Turning output of a hollow joint motor. Depths run down from the output face.

- Arm: four M4 on a 33 mm circle; centring boss 23.5 x 2. Screws may be too long.
- Load: 1.2 N·m about the axis, 0.49 N·m tipping, 50 N axially.
- Bearings, 25 bore, inner rings 27.2 outside: at 6.5–10.5, located by the shaft, and at 16.5–20.5, slid to its preload and then bonded. Lathes hold grade 6.
- Nut: M25 x 0.5 at 22.9–25.6, with a plain 25 bore above it from 21.1.
- Cables: at least 18 clear; a fixed liner of 20 bore begins at 26.1.
- Steel ring: bore 57 H6, outside 60, top at 2.
- 28 magnets inside that ring, 5 wide, tops at 5.7, evenly spaced.
- Standing still: bearing tube, 36 outside, top at 6.5; coils, radius 20.3–25.5, top at 5.05.
- 1,500 a year.

Plate, hub and shaft are one piece of 6061-T6, so there is no joint between output face and shaft that could slip. It is turned from bar, with journals and spigot in one chucking, and then milled.

The plate is only 2.5 mm thick over the coils. A 39.4 mm hub, 6 deep, gives the M4 holes 4.1 mm of thread and a closed floor of 0.8, so a long screw bottoms there.

The upper journal is 25.01, a light press against a 27 mm shoulder. The lower one is 24.98, so that its ring slides; a groove 1 mm wide holds the bonding compound. The bore is 22 and tapers to 20 between depths 18 and 22, to meet the liner without a ledge. The shaft's thinnest wall is 1.35 mm, at the groove.

The spigot is 57.05, which makes the steel ring 0.02 to 0.06 tight. Aluminium inside steel tightens further when warm. Twenty-eight notches in the spigot's edge, 5.1 wide and 0.8 deep, space the magnets.

The model, in build123d:

```python
"""Output cap. Output face, hub and hollow shaft in one; z = 0 is the output face, and the part lies below it.

Heights named _Z are measured up from the motor's mounting face, HEIGHT below the output face.
"""

from build123d import *

BODY_D = 60
HEIGHT = 35.5
RIM_H = 2
EDGE = 0.3  # outer edges and lead-ins
SEAM_EDGE = 0.2
HOLE_EDGE = 0.15  # mouths of tapped holes
BORE_D = 22
PILOT_D, PILOT_DEPTH = 23.5, 2
OUTPUT_PCD, OUTPUT_HOLES, OUTPUT_THREAD = 33, 4, 4
OUTPUT_PITCH, OUTPUT_TAPPED, OUTPUT_DRILLED = 0.7, 4.1, 5.2  # M4 x 4 deep, blind and flat-bottomed
REAR_BORE, TAPER_FROM, TAPER_TO = 20, 18, 22  # the bore narrows between these depths to that of the fixed liner
BEARING_BORE = 25
BEARING_W = 4
LOWER_BEARING_Z, UPPER_BEARING_Z = 15, 25
UPPER_JOURNAL_D = BEARING_BORE + 0.01
JOURNAL_D = BEARING_BORE - 0.02  # f6: the lower ring slides to its preload on retaining compound, which then cures and fixes it
BOND_GROOVE_D, BOND_GROOVE_Z = 24.7, LOWER_BEARING_Z + BEARING_W / 2  # holds the compound under that ring
SHAFT_SHOULDER_D = 27
POLES = 28
MAGNET_W, MAGNET_H, MAGNET_Z = 5, 13, 16.8
RING_BORE, RING_PRESS = 57, 0.05  # H6/r6
CAP_PLATE, HUB_H, HUB_D, SKIRT_BORE = 2.5, 6, 39.4, 54.6
SKIRT_H = HEIGHT - UPPER_BEARING_Z - BEARING_W
COMB_W, COMB_DEPTH = MAGNET_W + 0.1, HEIGHT - MAGNET_Z - MAGNET_H
NUT_THREAD = 25
THREAD_EDGE = 0.4
SHAFT_END_Z = 9.9
SHAFT_L = HEIGHT - SHAFT_END_Z
SHAFT_THREAD_L, RELIEF_W, SHAFT_RELIEF_D = 2.4, 1, 24.2
COLLAR_EDGE = 0.5
DOWN = (Align.CENTER, Align.CENTER, Align.MAX)


def half_section(*corners):
    """The sketch of a turned piece, from corners (diameter, z) or (diameter, z, chamfer)."""
    with BuildSketch() as sketch:
        Polygon(*[(c[0] / 2, c[1]) for c in corners], align=None)
        for d, z, size in (c for c in corners if len(c) == 3):
            chamfer(sketch.vertices().sort_by_distance((d / 2, z, 0))[0], size)
    return Plane.XZ * sketch.sketch


relief = -SHAFT_L + SHAFT_THREAD_L
spigot_d = RING_BORE + RING_PRESS
with BuildPart() as cap:
    revolve(half_section(
        (PILOT_D, 0, SEAM_EDGE), (BODY_D, 0, EDGE), (BODY_D, -RIM_H, SEAM_EDGE), (spigot_d, -RIM_H), (spigot_d, -SKIRT_H, EDGE),
        (SKIRT_BORE, -SKIRT_H), (SKIRT_BORE, -CAP_PLATE), (HUB_D, -CAP_PLATE), (HUB_D, -HUB_H),
        (SHAFT_SHOULDER_D, -HUB_H), (SHAFT_SHOULDER_D, -SKIRT_H),
        (UPPER_JOURNAL_D, -SKIRT_H), (UPPER_JOURNAL_D, -SKIRT_H - BEARING_W), (JOURNAL_D, -SKIRT_H - BEARING_W - EDGE),
        (JOURNAL_D, relief + RELIEF_W), (SHAFT_RELIEF_D, relief + RELIEF_W), (SHAFT_RELIEF_D, relief),
        (NUT_THREAD, relief), (NUT_THREAD, -SHAFT_L, THREAD_EDGE), (REAR_BORE, -SHAFT_L, COLLAR_EDGE),
        (REAR_BORE, -TAPER_TO), (BORE_D, -TAPER_FROM), (BORE_D, -PILOT_DEPTH, SEAM_EDGE), (PILOT_D, -PILOT_DEPTH)), Axis.Z)
    with BuildSketch(Plane.XY.offset(BOND_GROOVE_Z - HEIGHT)):
        Circle(SHAFT_SHOULDER_D / 2)
        Circle(BOND_GROOVE_D / 2, mode=Mode.SUBTRACT)
    extrude(amount=RELIEF_W / 2, both=True, mode=Mode.SUBTRACT)
    # The skirt's edge is a comb that spaces the magnets
    with BuildSketch(Plane.XY.offset(-SKIRT_H)), PolarLocations(RING_BORE / 2 - 1, POLES):
        Rectangle(4, COMB_W)
    extrude(amount=SKIRT_H - COMB_DEPTH, mode=Mode.SUBTRACT)
    with PolarLocations(OUTPUT_PCD / 2, OUTPUT_HOLES):
        CounterSinkHole(OUTPUT_THREAD / 2, OUTPUT_THREAD / 2 + HOLE_EDGE, OUTPUT_TAPPED, counter_sink_angle=90)
        Cylinder((OUTPUT_THREAD - OUTPUT_PITCH) / 2, OUTPUT_DRILLED, align=DOWN, mode=Mode.SUBTRACT)

result = cap.part
```
